Each elbow hinge of an arm prosthesis is held by one M4 screw, put in from outside. We need the piece that the screw tightens into, on the wearer's side.

- It sits in a nylon ear 4 mm thick, in a reamed 6.05 mm hole.
- The ear is printed, so its inner face can have a recess of any outline, up to 1 mm deep and 15 mm across.
- A steel sleeve of 7.95 mm outside diameter stands on the ear's outer face over the same hole. It must be clamped hard to the ear.
- The screw reaches 4.5 mm past the outer face, and its end must not touch the wearer.
- At most 1 mm may stand proud of the inner face.
- It must not turn when the screw is driven, as no tool reaches it.
- The hinge carries 110 N across its axis, in sweat. This load acts on the sleeve, 3 mm outside the ear's outer face.
- 80 are needed a year.

Nobody can hold this nut from inside, so its head has to lock itself. It is a hexagon, 11 mm across flats and 1.8 mm thick, of which 1 mm sinks into a matching recess and 0.8 mm stands proud, inside the limit.

A 6 mm barrel fills the reamed hole and places the screw. The whole nut is 4.7 mm long, so the barrel ends 0.1 mm short of the ear's outer face. The sleeve therefore pulls down on the nylon and clamps it against the head, instead of meeting the nut first. The M4 thread runs right through, and the screw's end stays 0.3 mm inside the head.

Less its chamfer, the barrel bears on 2.6 mm of nylon: 110 / (6 × 2.6) = 7 MPa, even if friction under the sleeve took nothing. The load also tips the sleeve with 110 × 3 = 330 N mm, and only the clamping holds that. The sleeve's foot reaches about 3.7 mm from the axis, so this takes 330 / 3.7 = 90 N of the screw's pull. An M4 screw driven with 1 N m pulls about 1 / (0.2 × 0.004) = 1250 N. The nylon can't bear all of that: on the foot's ring of 14 mm² it would be 1250 / 14 = 90 MPa, about twice what nylon stands. The foot therefore sinks in by 0.1 mm until it meets the barrel, which takes the rest, steel on steel. The screw's end is then still 0.2 mm inside the head. The screw must stay tight, so it goes in with low-strength thread-locker.

Stainless 303 would cut most freely, but its sulphur lets it pit in salty sweat and give off nickel at the skin. The nut is therefore made of 316L, which cuts more slowly; at 80 a year that matters little. Hexagon bar gives the head without milling, so the nut is turned and tapped in one chucking. A 0.3 mm chamfer leads the barrel in.

The head's edges toward the wearer stand 0.8 mm proud of the ear, and left sharp they could cut the skin. They therefore have a chamfer too, turned before the nut is parted from the bar. It lies at 30° to the face and starts 5.2 mm from the axis, so it takes 0.2 mm of height off the middle of each flat and 0.7 mm off the corners. The 1 mm that sinks into the recess thus stays whole; at 45° the corners would lose 1.15 mm.

The model, in CadQuery:

```python
"""Hinge nut.

Origin in the centre of the head's face toward the wearer, Z outward: the ear's inner face is at z = 0.8.
EAR_IN is the distance of that inner face from the arm's middle.
"""

import cadquery as cq

EAR_IN = 34.5
EAR_T = 4
HINGE_NUT_D, HINGE_HEX, HINGE_HEX_T, HINGE_HEX_SUNK = 6, 11, 1.8, 1  # a hexagon pocket keeps the nut from turning
HINGE_HEX_FACE_R = 5.2  # the head's chamfer toward the wearer starts here, at 30 degrees to the face
HINGE_NUT_FACE = EAR_IN + HINGE_HEX_SUNK - HINGE_HEX_T
HINGE_NUT_L = EAR_IN + EAR_T - 0.1 - HINGE_NUT_FACE

cone = (
    cq.Workplane("XZ")
    .polyline([
        (0, 0),
        (HINGE_HEX_FACE_R, 0),
        (HINGE_HEX_FACE_R + HINGE_HEX_T * 3 ** 0.5, HINGE_HEX_T),
        (0, HINGE_HEX_T),
    ])
    .close()
    .revolve(360, (0, 0), (0, 1))
)

nut = (
    cq.Workplane("XY")
    .polygon(6, 2 * HINGE_HEX / 3 ** 0.5)
    .extrude(HINGE_HEX_T)
    .intersect(cone)  # turns the chamfer
    .faces(">Z").workplane()
    .circle(HINGE_NUT_D / 2)
    .extrude(HINGE_NUT_L - HINGE_HEX_T)
    .faces(">Z").edges().chamfer(0.3)
    .faces(">Z").workplane()
    .hole(4)  # M4
)

result = nut
```
